A folding mast stands on two square tubes, 60 x 60 mm with 3 mm walls. A 20 mm stainless shaft crosses both, and the mast tips about it through 68 degrees, a few times a day. Each tube has a 25 mm hole through its inner and outer wall for whatever you put between tube and shaft.

A roller hub is clamped on the shaft's end, its face 3 mm outside the tube's outer wall; it must not rub on the painted tube. The load is 1.3 kN per side with lorry jolts. Mud and rain reach the joint and greasing will be forgotten. Two per machine, 200 a year.

Bare, the shaft would run on two 3 mm tube walls and cut into them. One long bush through both walls gives it 60 mm of bearing: 1.3 kN / (20 x 60 mm) = 1.1 MPa. At that pressure and a few slow swings a day, phosphor bronze runs almost dry and doesn't rust against stainless steel.

The body is 25.04 mm, a light press in the 25 mm holes, and ends flush with the inner wall. The bore is 20.1 mm, so the shaft still turns when the two tubes are slightly out of line after welding.

A 32 mm flange seats on the outer wall and stops the bush from going in too far. It is 2.7 mm thick, which leaves 0.3 mm to the roller hub: side load then meets bronze, not paint. Every face is turned from bar, with 0.5 mm chamfers to start the press fit and the shaft.

CAD program (FreeCAD, mm):

```python
"""Pivot bush."""

import FreeCAD as App
import Part
from FreeCAD import Vector

PRESS = 0.04
STAND_TUBE = 60


def turned(*steps, edge=0.5, lead=0.5):
    """A stepped round about z from (diameter, from, to), chamfered at both ends."""
    line = [p for d, start, end in steps for p in ((d / 2, start), (d / 2, end))]
    (r0, z0), (r1, z1) = line[0], line[-1]
    line = [(r0 - lead, z0), (r0, z0 + edge), *line[1:-1], (r1, z1 - edge), (r1 - lead, z1)]
    corners = [(0, z0), *line, (0, z1), (0, z0)]
    profile = Part.Face(Part.makePolygon([Vector(r, 0, z) for r, z in corners]))
    return profile.revolve(Vector(0, 0, 0), Vector(0, 0, 1), 360)


def bored(*steps, edge=0.5):
    return turned(*steps, edge=edge, lead=-edge)


piece = turned((25 + PRESS, -STAND_TUBE, 0), (32, 0, 2.7))
piece = piece.cut(bored((20.1, -STAND_TUBE, 2.7)))

result = piece.removeSplitter()
Part.show(result)
```
